This is the upper half of a wearable chair's strut, between the sliding inner leg and the knee. Sizes in mm at full length: x forward from the strut's axis, z from the floor.

- Inner leg: D-shaped, 18 wide, round back x −14.8, flat front x 11, top at z 310. It slides up 60 in steps of 30. Its button, 12.4 × 13.8 at the root and 12 × 13.4 just behind its bevelled face, springs out behind at z 230 and must be reached by thumb.
- End stops: a 3 mm pin behind at z 184; a 4 mm cross pin at x 3, z 373.3.
- Seat arm: 22.8 wide, on a 10 mm pin at x 24, z 460. Its hub, radius 12, has a shoulder that ends the swing on top of this part's front wall, 80° from the low seat.
- Rocker: round foot, radius 7, 17.4 wide, on a 4 mm pin at x 18.5, z 400; upper body 22 wide. It rests back on a ledge at z 394, tips 14° forward, and clicks by sprung 35° points 23 above its pin.
- Seated loads: 2.7 kN up at the hinge, 3.4 kN down under the rocker, 736 N on the button; double in sitting down.
- 60,000 a year.

Cradle, ridges, windows and bore all belong in one piece, so at this volume it is moulded in PA6-GF30.

A long core draws out of the top. The bore therefore widens by 0.5° a side, which also brings it from the leg's width to the arm's. Straight ribs inside limit the play to 0.35 mm at the leg's sides and front, and the mouth at z 177 leaves 133 mm of overlap.

The hinge load pulls the two cheeks upward. They thicken toward the pin, and low bosses make each eye 6.9 mm long: 2,700 / (2 × 10 × 6.9) = 20 MPa of bearing, and 39 MPa in sitting down. The material, when moist, breaks at about 100 MPa.

The rocker's foot stands in a round cradle whose middle is hollowed by 0.25 mm, so the load enters next to the cheeks. Pockets in the front, either side of a rib, avoid thick plastic below it. A peaked ridge on each cheek gives the click.

The back is flat round the three windows, so the button stands equally proud in each, and chamfered rims let the thumb in.

CAD program (FreeCAD, mm):

```python
"""Sleeve."""

import math

import FreeCAD as App
import Part
from FreeCAD import Vector

DRAFT = 0.6  # of the mouldings
CORE_DRAFT = 0.5  # of deep cores
PLAY = 0.25  # a side, between parts that slide
PIN_D = 4
PIN_PLAY = 0.1
PIN_HOLE = PIN_D + PIN_PLAY
PIN_HEAD_D = 6
KNEE = (24, 460)
KNEE_END = -40  # where the top of the sleeve's front wall lies, about the knee
KNEE_RAMP = 25
HINGE_BORE = 10.3
HINGE_SEAT, HINGE_BOSS = 18.6, 15.5  # low bosses make the eyes 6.9 long: their faces, from the middle; diameter
LEAD_IN = 0.5  # of the sleeve's mouth
LEG_BACK = -14.8
LEG_FRONT = 11
LEG_HALF = 9
LEG_TOP = 310
WINDOW_Z, WINDOW_PITCH, WINDOWS = 230, 30, 3
WINDOW_W, WINDOW_H, WINDOW_RIM = 13.2, 13.8, 1.3  # a chamfer on the rim lets the thumb in
TRAVEL = (WINDOWS - 1) * WINDOW_PITCH
OVER_SHORT = 1.3
BUTTON_R = 2.5
END_PIN_Z = 184
END_PIN_D = 3
END_PIN_L = 6
END_PIN_SEAT, END_PIN_BOSS = -18.8, 6  # a low boss lengthens its seat
LEG_STOP_Z = LEG_TOP + TRAVEL + OVER_SHORT + PIN_D / 2  # a second stop pin, through both walls of the sleeve: the leg's top butts on it
MOUTH = 177
SLEEVE_BACK, SLEEVE_HALF = -18.4, 12.8  # at the mouth
SLEEVE_TAPER, SLEEVE_RAKE = 0.73, 1.1  # it widens upward, and its axis leans back
SLEEVE_FRONT, FLARE_FROM, FLARE_R, FRONT_LEAN = 14.6, 225, 1200, 8  # its front: at the mouth, then an arc, then straight
SLEEVE_CORNER, CHEEK_EDGE = 3, 1.2
SHOULDER = (-17, 394)  # the rim, where the round back ends and the cheeks rise
CHEEK = [(14.3, 477.6, 7), (40, 470.6, 15)]  # corners, with their radii
CHEEK_SWELL = (418, 450, 1.1)  # the cheeks swell smoothly between these heights, by so much, to 5.7 at the eyes
GUIDE_W, GUIDE_X, GUIDE_TOP = 2, 3, 380  # straight ribs in the bore
BACK_GUIDE, BACK_GUIDE_W = LEG_BACK - PLAY - 0.3, 5  # its top and the sleeve's rim are the ledge that the stop rests on
FLAT_X, FLAT_TO, FLAT_RAMP = -19.2, 305, 7  # the back is flat round the windows, so that all three are equally shallow
CHEEK_LEAD = (471.5, 14)  # the cheeks open out above this height, at this angle
RECESS_FROM, RECESS_WALL, RECESS_RIB, CRADLE_WALL = 272, 3.4, 3.8, 4.3  # cores out the front, under the cradle
CRADLE_RELIEF, CRADLE_SLOPE = 0.3, 4  # the cradle's middle lies so far from the foot's radius, 0.25 under the rest of the cradle, and fades out at this angle, so that the stop's foot bears next to the cheeks
STOP = (18.5, 400)  # the rocker's pin; "the stop" in these comments is the rocker
STOP_FOOT_R = 7
NOSE_HALF = 6.5
STOP_PIN_SEAT = 15
DETENT_FLANK = 35
RIDGE_H, RIDGE_R, RIDGE_TOP, RIDGE_RAMP = 2.3, 0.5, 427, 25
HUB_R = 12

SIDE_VIEW = App.Placement(Vector(), App.Rotation(Vector(1, 0, 0), 90))  # x, y become X, Z
FRONT_VIEW = App.Placement(Vector(), App.Rotation(Vector(1, 1, 1), 120))  # x, y become Y, Z


def tan(angle):
    return math.tan(math.radians(angle))


def polar(radius, angle, centre=(0, 0)):
    return (centre[0] + radius * math.cos(math.radians(angle)), centre[1] + radius * math.sin(math.radians(angle)))


def at(point, y=0):
    """A point of a side view, in space."""
    return Vector(point[0], y, point[1])


def tangents(arcs):
    """The straights that join arcs (x, y, radius; counterclockwise if positive, 0 for a point): start, end and heading of each."""
    out = []
    for (x0, y0, r0), (x1, y1, r1) in zip(arcs, arcs[1:]):
        heading = math.degrees(math.atan2(y1 - y0, x1 - x0) - math.asin((r1 - r0) / math.hypot(x1 - x0, y1 - y0)))
        out.append((polar(r0, heading - 90, (x0, y0)), polar(r1, heading - 90, (x1, y1)), heading))
    return out


def wrap(before, after, radius):
    """The angle through which an arc turns from one heading to the next."""
    return (after - before) % 360 if radius > 0 else -((before - after) % 360)


def arc(start, middle, end):
    return Part.Arc(Vector(*start), Vector(*middle), Vector(*end)).toShape()


def round_arcs(arcs):
    """The closed outline that runs round these arcs and points."""
    lines = tangents([*arcs, arcs[0]])
    edges = []
    for (x, y, r), (_, came, before), (start, end, after) in zip(arcs, lines[-1:] + lines, lines):
        if r:
            edges.append(arc(came, polar(r, before - 90 + wrap(before, after, r) / 2, (x, y)), start))
        edges.append(Part.makeLine(Vector(*start), Vector(*end)))
    return Part.Face(Part.Wire(edges))


def rounded(corners, grow=0.0):
    """A polygon; a corner with a third number has that radius. grow: how far the sides of a convex one move out."""
    pieces = []
    for before, corner, after in zip(corners[-1:] + corners, corners, corners[1:] + corners[:1]):
        p = Vector(*corner[:2])
        u = (Vector(*before[:2]) - p).normalize()
        v = (Vector(*after[:2]) - p).normalize()
        half = u.getAngle(v) / 2
        inward = (u + v).normalize()
        p = p - inward * (grow / math.sin(half))
        if len(corner) == 3:
            r = corner[2] + grow
            reach = r / math.tan(half)
            pieces.append((p + u * reach, p + inward * (r / math.sin(half) - r), p + v * reach))
        else:
            pieces.append((p,))
    edges = []
    for piece, following in zip(pieces, pieces[1:] + pieces[:1]):
        if len(piece) == 3:
            edges.append(Part.Arc(*piece).toShape())
        edges.append(Part.makeLine(piece[-1], following[0]))
    return Part.Face(Part.Wire(edges))


def d_section(back, front, half, corner):
    """Round behind and flat in front."""
    corners = [(front - corner, side * (half - corner), corner) for side in (-1, 1)]
    return round_arcs([*corners, (back + half, 0, half)])


def across(outline, half):
    """A side view, extruded to both sides."""
    return outline.extrude(Vector(0, 0, 2 * half)).translated(Vector(0, 0, -half)).transformed(SIDE_VIEW.toMatrix())


def loft(first, last, height):
    """A drafted solid between two outlines."""
    return Part.makeLoft([first.OuterWire, last.OuterWire.translated(Vector(0, 0, height))], True, True)


def cross_pin(point, d, length=60):
    """A cylinder across the leg, at a point of a side view."""
    return Part.makeCylinder(d / 2, length, at(point, -length / 2), Vector(0, 1, 0))


STOP_PINS = (STOP, (GUIDE_X, LEG_STOP_Z))


def bore_half(z):
    return LEG_HALF + PLAY + (z - MOUTH) * tan(CORE_DRAFT)


def bore_front(z):
    return LEG_FRONT + PLAY + (z - MOUTH) * tan(CORE_DRAFT)


def raked_tube(back, half, taper, swell=None):
    """A D-section, open-ended toward the front, that has these sizes at the mouth and widens upward. swell: as for the cheeks."""
    below, above = 10, 330
    low, high = half - below * tan(taper), half + above * tan(taper)
    bottom, corner = Vector(0, 0, -below), Vector(0, low, -below)
    tip, top = Vector(0, high, above), Vector(0, 0, above)
    section = Part.Face(Part.makePolygon([bottom, corner, tip, top, bottom]))
    round_back = section.revolve(Vector(0, 0, 0), Vector(0, 0, 1), 180)
    if swell:
        start, end, gain = swell[0] - MOUTH, swell[1] - MOUTH, swell[2]
        foot = Vector(0, half + start * tan(taper), start)
        head = Vector(0, half + gain + end * tan(taper), end)
        tip = Vector(0, high + gain, above)
        heading = Vector(0, tan(taper), 1).normalize()
        curve = Part.BSplineCurve()
        curve.interpolate(Points=[foot, head], InitialTangent=heading, FinalTangent=heading)
        section = Part.Face(Part.Wire([
            Part.makeLine(bottom, corner),
            Part.makeLine(corner, foot),
            curve.toShape(),
            Part.makeLine(head, tip),
            Part.makeLine(tip, top),
            Part.makeLine(top, bottom),
        ]))
    cheek = section.extrude(Vector(70, 0, 0))
    tube = round_back.multiFuse([cheek, cheek.mirror(Vector(0, 0, 0), Vector(0, 1, 0))]).removeSplitter()
    axis = App.Placement(Vector(back + half, 0, MOUTH), App.Rotation(Vector(0, 1, 0), -SLEEVE_RAKE))
    return tube.transformed(axis.toMatrix())


def behind_flat(x):
    """In a side view, what lies behind the flat of the sleeve's back and its ramp."""
    return [(x, MOUTH + 5), (x, FLAT_TO), (x - 12, FLAT_TO + 12 / tan(FLAT_RAMP)), (x - 12, MOUTH + 5)]


def detent_ridge(side):
    """It follows the cheek's draft up from the cradle, and ends in a ramp that leads the detent pin on."""
    foot, base = STOP[1] - 10, (RIDGE_H + 0.5) / tan(DETENT_FLANK)
    place = App.Placement(Vector(STOP[0], side * bore_half(foot), foot), App.Rotation(Vector(1, 0, 0), -side * CORE_DRAFT))
    outline = rounded([(-side * base, side * 0.5), (0, -side * RIDGE_H, RIDGE_R), (side * base, side * 0.5)])
    ridge = outline.extrude(Vector(0, 0, KNEE[1] - foot)).transformed(place.toMatrix())
    crest = bore_half(RIDGE_TOP) - RIDGE_H
    outer, inner = side * (crest + 20 * tan(RIDGE_RAMP)), side * (crest - 40 * tan(RIDGE_RAMP))
    under_ramp = rounded([(outer, RIDGE_TOP + 20), (inner, RIDGE_TOP - 40), (outer, RIDGE_TOP - 40)])
    return ridge.common(under_ramp.extrude(Vector(0, 0, 45)).transformed(FRONT_VIEW.toMatrix()))


def guide(x, y, length, width, top):
    """A straight rib, about this point of the plan."""
    return Part.makeBox(length, width, top - MOUTH - 5, Vector(x - length / 2, y - width / 2, MOUTH + 5))


def sleeve_core():
    """The sleeve's bore, with the stop's cradle; it is drawn out upward."""
    top, low = 500, MOUTH - 5
    lip = (bore_front(STOP[1] - 5), STOP[1] - math.sqrt((STOP_FOOT_R + 0.05) ** 2 - (STOP[0] - bore_front(STOP[1] - 5)) ** 2))
    wall_foot = polar(STOP_FOOT_R + 0.05, -FRONT_LEAN, STOP)
    wall_end, beyond = [polar(length, KNEE_END + KNEE_RAMP, polar(HUB_R, KNEE_END, KNEE)) for length in (0.7, 12)]
    wall_top = (wall_foot[0] + (wall_end[1] - 4 - wall_foot[1]) * tan(FRONT_LEAN), wall_end[1] - 4)
    points = [wall_foot, wall_top, wall_end, beyond, (45, top), (-40, top), (-40, low), (bore_front(low), low), lip]
    edges = Part.makePolygon([Vector(*p) for p in points]).Edges
    edges.append(arc(lip, polar(STOP_FOOT_R + 0.05, -90, STOP), wall_foot))
    core = raked_tube(LEG_BACK - PLAY, LEG_HALF + PLAY, CORE_DRAFT)
    core = core.common(across(Part.Face(Part.Wire(edges)), 20))

    # the cradle's relief runs out upward on the front wall
    outlines = []
    for inset in (0, NOSE_HALF * tan(CRADLE_SLOPE)):
        relief = STOP_FOOT_R + CRADLE_RELIEF
        outlines.append(round_arcs([(*STOP, relief - inset), (STOP[0], STOP[1] + relief, relief + 0.2 - inset)]))
    halves = [loft(*outlines, depth).transformed(SIDE_VIEW.toMatrix()) for depth in (NOSE_HALF, -NOSE_HALF)]
    core = core.multiFuse(halves).removeSplitter()

    for side in (-1, 1):  # guides at the sides and in front
        core = core.cut(guide(GUIDE_X, side * (LEG_HALF + PLAY + 2.1), GUIDE_W, 4, GUIDE_TOP))
        core = core.cut(guide(LEG_FRONT + PLAY + 2.1, side * 6.8, 4, GUIDE_W, GUIDE_TOP))
    core = core.cut(guide(BACK_GUIDE - 6, 0, 12, BACK_GUIDE_W, SHOULDER[1]))  # the guide behind
    core = core.cut(across(rounded(behind_flat(BACK_GUIDE)), 20))  # the wall keeps its thickness behind the flat
    for side in (-1, 1):
        core = core.cut(detent_ridge(side))

    # the cheeks' lead-in
    z, flare = CHEEK_LEAD[0] - 1, 10 * tan(CHEEK_LEAD[1])
    y = bore_half(z) - tan(CHEEK_LEAD[1])
    lead = rounded([(-y, z), (y, z), (y + flare, z + 10), (y + flare, top), (-y - flare, top), (-y - flare, z + 10)])
    return core.fuse(lead.extrude(Vector(0, 0, 45)).transformed(FRONT_VIEW.toMatrix())).removeSplitter()


def make_recess():
    """The two pockets in the front, with a rib between them."""
    cradle = STOP_FOOT_R + CRADLE_WALL
    high = STOP[1] - RECESS_FROM
    corners = [(RECESS_RIB / 2, 0, 2), (bore_half(RECESS_FROM), 0, 2), (bore_half(STOP[1]) - 0.2, high), (RECESS_RIB / 2, high)]
    place = App.Placement(
        Vector(bore_front(RECESS_FROM) + RECESS_WALL, 0, RECESS_FROM),
        App.Rotation(Vector(0, 1, 0), CORE_DRAFT) * FRONT_VIEW.Rotation,
    )
    pocket = loft(rounded(corners), rounded(corners, 20 * tan(1.2)), 20).transformed(place.toMatrix())
    under = round_arcs([(10, STOP[1] - cradle - 0.2, 0), (*STOP, cradle), (STOP[0] + 20, STOP[1] + 10, 0), (10, STOP[1] + 10, 0)])
    pocket = pocket.cut(across(under, 20))
    return [pocket, pocket.mirror(Vector(0, 0, 0), Vector(0, 1, 0))]


def make_sleeve():
    foot = polar(FLARE_FROM - MOUTH, 90 - DRAFT, (SLEEVE_FRONT, MOUTH))
    centre = polar(FLARE_R, -DRAFT, foot)
    flare_middle, flare_end = [polar(FLARE_R, 180 - lean, centre) for lean in ((DRAFT + FRONT_LEAN) / 2, FRONT_LEAN)]
    head = polar(110, 90 - FRONT_LEAN, flare_end)
    points = [flare_end, head, (-40, head[1]), (-40, MOUTH), (SLEEVE_FRONT, MOUTH), foot]
    outline = Part.Wire([arc(foot, flare_middle, flare_end)] + Part.makePolygon([Vector(*p) for p in points]).Edges)
    sleeve = raked_tube(SLEEVE_BACK, SLEEVE_HALF, SLEEVE_TAPER, CHEEK_SWELL)
    sleeve = sleeve.common(across(Part.Face(outline), 20))
    sleeve = sleeve.makeFillet(SLEEVE_CORNER, [e for e in sleeve.Edges if e.Length > 40 and e.CenterOfMass.x > 12 and e.BoundBox.ZLength > 40])
    sleeve = sleeve.makeFillet(0.8, [e for e in sleeve.Edges if e.CenterOfMass.z < MOUTH + 0.01])
    sleeve = sleeve.common(across(rounded([(-40, 0), (CHEEK[1][0], 0), CHEEK[1], CHEEK[0], (*SHOULDER, 3), (-40, SHOULDER[1])]), 20))
    rim = [
        e for e in sleeve.Edges
        if e.BoundBox.ZMin > SHOULDER[1] - 0.1 and e.BoundBox.XMax < STOP[0] + 4
        and (abs(e.CenterOfMass.y) > SLEEVE_HALF or e.CenterOfMass.x < SHOULDER[0] - 3)
    ]
    sleeve = sleeve.makeFillet(CHEEK_EDGE, rim)
    sleeve = sleeve.cut(sleeve_core())
    for pocket in make_recess():
        sleeve = sleeve.cut(pocket)
    sleeve = sleeve.cut(across(rounded(behind_flat(FLAT_X)), 20))

    for x, depth, taper in ((BACK_GUIDE + 3, 10, DRAFT), (FLAT_X + WINDOW_RIM + 0.1, WINDOW_RIM + 1, 45)):  # windows, and their rims
        w, h = (WINDOW_W - 0.1) / 2, (WINDOW_H - 0.1) / 2
        corners = [(-w, -h, BUTTON_R), (w, -h, BUTTON_R), (w, h, BUTTON_R), (-w, h, BUTTON_R)]
        window = loft(rounded(corners), rounded(corners, depth * tan(taper)), -depth).transformed(FRONT_VIEW.toMatrix())
        for k in range(WINDOWS):
            sleeve = sleeve.cut(window.translated(Vector(x, 0, WINDOW_Z + k * WINDOW_PITCH)))

    # the mouth's lead-in
    sections = []
    for grow in (0.1, 0.1 + 3 * (LEAD_IN + PLAY - 0.1) / 2):
        sections.append(d_section(LEG_BACK - grow, LEG_FRONT + grow, LEG_HALF + grow, 0.1 + grow))
    sleeve = sleeve.cut(loft(*sections, -3).translated(Vector(0, 0, MOUTH + 2)))

    boss = Part.makeCone(END_PIN_BOSS / 2 + 1, END_PIN_BOSS / 2, 1.5, Vector(END_PIN_SEAT + 1.5, 0, END_PIN_Z), Vector(-1, 0, 0))
    sleeve = sleeve.fuse(boss).removeSplitter()
    sleeve = sleeve.cut(Part.makeCylinder(END_PIN_D / 2, 2 * END_PIN_L, Vector(END_PIN_SEAT - END_PIN_L, 0, END_PIN_Z), Vector(1, 0, 0)))
    for side in (-1, 1):
        boss = Part.makeCone(HINGE_BOSS / 2 + 1, HINGE_BOSS / 2, 2, at(KNEE, side * (HINGE_SEAT - 2)), Vector(0, side, 0))
        sleeve = sleeve.fuse(boss).removeSplitter()
    sleeve = sleeve.cut(cross_pin(KNEE, HINGE_BORE))
    for spot in STOP_PINS:
        sleeve = sleeve.cut(cross_pin(spot, PIN_HOLE))
        sleeve = sleeve.cut(Part.makeCylinder(PIN_HEAD_D / 2 + 0.2, 2, at(spot, STOP_PIN_SEAT), Vector(0, 1, 0)))
    return sleeve.removeSplitter()


result = make_sleeve()
Part.show(result)
```
